Five infrared sensor boards sit behind the robot's front bumper and look out to the front and sides. They need one continuous dark window across the bumper that hides them and lets their light through.

From the robot's upright axis and the floor, with the front at −x: the bumper's outer face has a radius of 159.8 mm at z 31.5 and leans in to 158.6 mm at z 70.5. The window's seat runs from z 36.3 to 63 and ends on both sides at x −9, with upper corners of 6 mm radius. Five openings, each 15 mm high and centred at z 52, lie behind it. The bumper's wall is 3.1 mm thick at its thinnest there. The seat can be as deep as you like, provided that 1.5 mm of wall remains.

A rib below stands 2.6 mm further out at the front and takes the knocks from walls and furniture legs. The window sees scuffs, dust and cleaning cloths. Yearly need: 60,000.

The band has to pass infrared, look dark and survive knocks and scuffs. I choose tinted polycarbonate for the knocks: it is tougher than acrylic, which could crack on a part that bumps into furniture. Against scuffs it is the weaker of the two, because it is softer. The rib takes the knocks from walls and legs, but a rail or shelf whose lower edge is 37 to 62 mm above the floor passes over the rib and strikes the window itself. Dust and cloths will leave fine scratches in time, and I accept those rather than a crack.

I make it 1.5 mm thick. That fills well over the long half circle and leaves at least 1.6 mm of bumper behind it. The outer face continues the bumper's, so nothing catches on the edge.

The outline is 0.2 mm inside the seat all round, from z 36.5 to 62.8, with upper corners of 5.8 mm. The ends stop at x −9.2, short of the full diameter, so the band goes straight on from the front without being spread. It is bonded to the wall around the openings, and no clip or screw shows through the tint.

The face leans in by 1.2 mm over 39 mm of height, about 1.8°. That is draft enough, so the mould opens upward and needs no slides. The thickness is the same everywhere, so nothing distorts the sensors' view.

The part in CadQuery (millimetres):

```python
"""Window band."""

import math
import cadquery as cq

BODY_R = 160
SEAM = 18.5
CREASE = 70.5
BUMPER_R = 159.8
BUMPER_TOP_R = 158.6
RIB_CREST = 31.5
BAND_LOW, BAND_HIGH, BAND_END, BAND_T = 36.3, 63, -9, 1.5


def polar(r, angle, about=(0, 0)):
    return about[0] + r * math.cos(math.radians(angle)), about[1] + r * math.sin(math.radians(angle))


def band_outline(inset=0):
    """The window band from the side."""
    x, low, high, r = BAND_END - inset, BAND_LOW + inset, BAND_HIGH - inset, 6 - inset
    return (
        cq.Workplane("XZ")
        .moveTo(-2 * BODY_R, low)
        .lineTo(x - 1, low)
        .lineTo(x, low + 1)
        .lineTo(x, high - r)
        .threePointArc(polar(r, 45, (x - r, high - r)), (x - r, high))
        .lineTo(-2 * BODY_R, high)
        .close()
    )


def make_window_band():
    bumper_skin = (
        cq.Workplane("XZ")
        .polyline([
            (BUMPER_R - 0.2 - BAND_T, SEAM),
            (BUMPER_R - 0.2, SEAM),
            (BUMPER_R, RIB_CREST),
            (BUMPER_TOP_R, CREASE),
            (BUMPER_TOP_R - BAND_T, CREASE),
            (BUMPER_R - BAND_T, RIB_CREST),
        ])
        .close()
        .revolve(360, (0, 0, 0), (0, 1, 0))
    )
    return bumper_skin.intersect(band_outline(0.2).extrude(2 * BODY_R, both=True))


result = make_window_band()
```
